- Oil reservoir round the pump of a portable rebar bender; it also cools the oil and carries the motor.
- Datum: front face x = 0, on the axis; y sideways, z up. The rear face lies at x = 82.55.
- Front: a 75.94 mm pump body enters; a 0.5 mm fibre gasket, pressed to 0.45 mm against the pump's shoulder, seals the front face; a 4 mm dowel at y = -31, z = 31 reaches 5.6 mm in.
- Rear: a plate with a 75.94 mm spigot, 8 mm long, seals by an O-ring made for a 76 mm bore.
- Motor: four M5 screws on a 74 mm square. If the nose is caught and the user pulls at the rear grip with the tool's weight, 152 N x 0.22 m = 33 N m act on this joint.
- From above, at y = 19: an M10 x 1 filler plug at x = 17.5; at x = 67 an M6 screw that draws up a lug, 11 mm wide and long, its top rounded about a line parallel to the axis, to z = 35.
- The motor's fan blows forward along the outside.
- No pump pressure; outdoor use; 3,000 a year.

Nearly everything this case needs runs along its axis: bore, fins and screw lobes. So I saw it from a 6063-T6 extrusion and bore it through. A die-cast case would need a far dearer tool, which 3,000 a year don't justify.

The bore is 76 mm and the wall 4 mm, ample without pump pressure. Both mouths open to 77 mm at 20°, so the plate's O-ring slides in uncut.

Fourteen fins, 3 mm thick, stand about 6.5 to 10 mm out of the wall, in line with the fan's air.

Four lobes, 12 mm wide, take the motor's screws. The 33 N m puts 33,000 / (2 x 74) = about 220 N on each of two screws, light work for M5 threads 16 mm deep. The dowel's hole is drilled into the front of one lobe, clear of the bore.

A flat pad at z = 47 gives plug and vent screw a square sealing face. Under the vent screw the bore slopes at 30°, so a round-topped seat is milled there for the lug.

The model, in CadQuery:

```python
"""Pump case. Finned extrusion, bored. Origin on the axis at its front face."""

from math import hypot, radians, tan
import cadquery as cq

SIDES = (-1, 1)
X_PUMP = 319
X_MOTOR = 402
PUMP_D = 76
GASKET_T = 0.5
GASKET_SQUEEZE = 0.05
X_CASE = X_PUMP + GASKET_T - GASKET_SQUEEZE
CASE_ROOT_D, LOBE_SQUARE, LOBE_W, LOBE_TIP, LOBE_CHAMFER, FIN_T = 84, 74, 12, 58, 1.5, 3
PAD_TOP, PAD_Y, PAD_W = 47, 19, 15
SIDE_FINS, TOP_FIN = ((0, 48.5), (10.3, 48), (20.6, 46.5)), (4.5, 48.5)  # place and tip
X_FILLER = 337
X_BREATHER = 386.5
LOBE_THREAD = 16
BREATHER_HOLE = 6.2
LOBES = [(y * LOBE_SQUARE / 2, z * LOBE_SQUARE / 2) for y in SIDES for z in SIDES]
LUG_W = 11
LUG_SEAT_Z, LUG_SEAT_L = 29.5, LUG_W + 1  # the lug's round top nests in the case's wall, square under the screw
DOWEL_D = 4
DOWEL_SEAT = 8
DOWEL_PLAY = 0.2
DOWEL_AT = (-31, 31)
PITCH = {4: 0.7, 5: 0.8, 6: 1, 8: 1.25, 10: 1}


def turn_x(profile, at=(0, 0, 0)):
    """Revolves (x, radius) about X."""
    return cq.Workplane("XY", origin=at).polyline(profile).close().revolve(360, (0, 0, 0), (1, 0, 0))


def drill(at, way, d, depth, angle=140):
    """A drilled hole with its point, along X (way 1) or against it (way -1)."""
    point = depth + d / 2 / tan(radians(angle / 2))
    return turn_x([(0, 0), (0, d / 2), (way * depth, d / 2), (way * point, 0)], at)


def case_extrusion(length):
    """The extrusion: four screw lobes, fins and pads."""
    body = cq.Workplane("YZ").circle(CASE_ROOT_D / 2).extrude(length)
    for angle in (45, 135):
        lobes = cq.Workplane("YZ").transformed(rotate=(0, 0, angle)).rect(2 * LOBE_TIP, LOBE_W).extrude(length)
        body = body.union(lobes.edges("|X").fillet(3))
    for z, tip in SIDE_FINS:
        body = body.union(cq.Workplane("YZ").pushPoints(list({(0, z), (0, -z)})).slot2D(2 * tip, FIN_T).extrude(length))
    top_fins = cq.Workplane("YZ").pushPoints([(TOP_FIN[0], 0), (-TOP_FIN[0], 0)])
    body = body.union(top_fins.slot2D(2 * TOP_FIN[1], FIN_T, 90).extrude(length))
    pads = cq.Workplane("YZ").pushPoints([(PAD_Y, 0), (-PAD_Y, 0)]).rect(PAD_W, 2 * PAD_TOP).extrude(length)
    body = body.union(pads.edges("|X").fillet(0.8))
    return (
        body.edges("|X")
        .filter(lambda e: abs(hypot(e.Center().y, e.Center().z) - CASE_ROOT_D / 2) < 1e-4)
        .fillet(0.8)
    )


length = X_MOTOR - X_CASE
case = case_extrusion(length)

# the bore, with a 20 degree lead-in at both ends
lead = 0.5 / tan(radians(20))
case = case.cut(
    turn_x(
        [
            (0, 0),
            (0, PUMP_D / 2 + 0.5),
            (lead, PUMP_D / 2),
            (length - lead, PUMP_D / 2),
            (length, PUMP_D / 2 + 0.5),
            (length, 0),
        ]
    )
)
case = case.cut(
    turn_x([(0, LOBE_TIP - LOBE_CHAMFER), (0, LOBE_TIP + LOBE_CHAMFER), (2 * LOBE_CHAMFER, LOBE_TIP + LOBE_CHAMFER)])
)

# blind threads, plain at their major diameter, over core holes three pitches deeper
for y, z in LOBES:
    case = case.cut(drill((length, y, z), -1, 5 - PITCH[5], LOBE_THREAD + 3 * PITCH[5]))
case = case.cut(cq.Workplane("YZ", origin=(length, 0, 0)).pushPoints(LOBES).circle(5 / 2).extrude(-LOBE_THREAD))

case = case.cut(drill((0, *DOWEL_AT), 1, DOWEL_D + DOWEL_PLAY, DOWEL_SEAT))

lug_seat = cq.Workplane("YZ", origin=(X_BREATHER - X_CASE - LUG_SEAT_L / 2, PAD_Y, LUG_SEAT_Z))
case = case.cut(lug_seat.circle(LUG_W / 2).extrude(LUG_SEAT_L))
for x, d in ((X_BREATHER, BREATHER_HOLE), (X_FILLER, 10)):
    case = case.cut(cq.Workplane("XY", origin=(x - X_CASE, PAD_Y, PAD_TOP)).circle(d / 2).extrude(-PAD_TOP / 2))

result = case
```
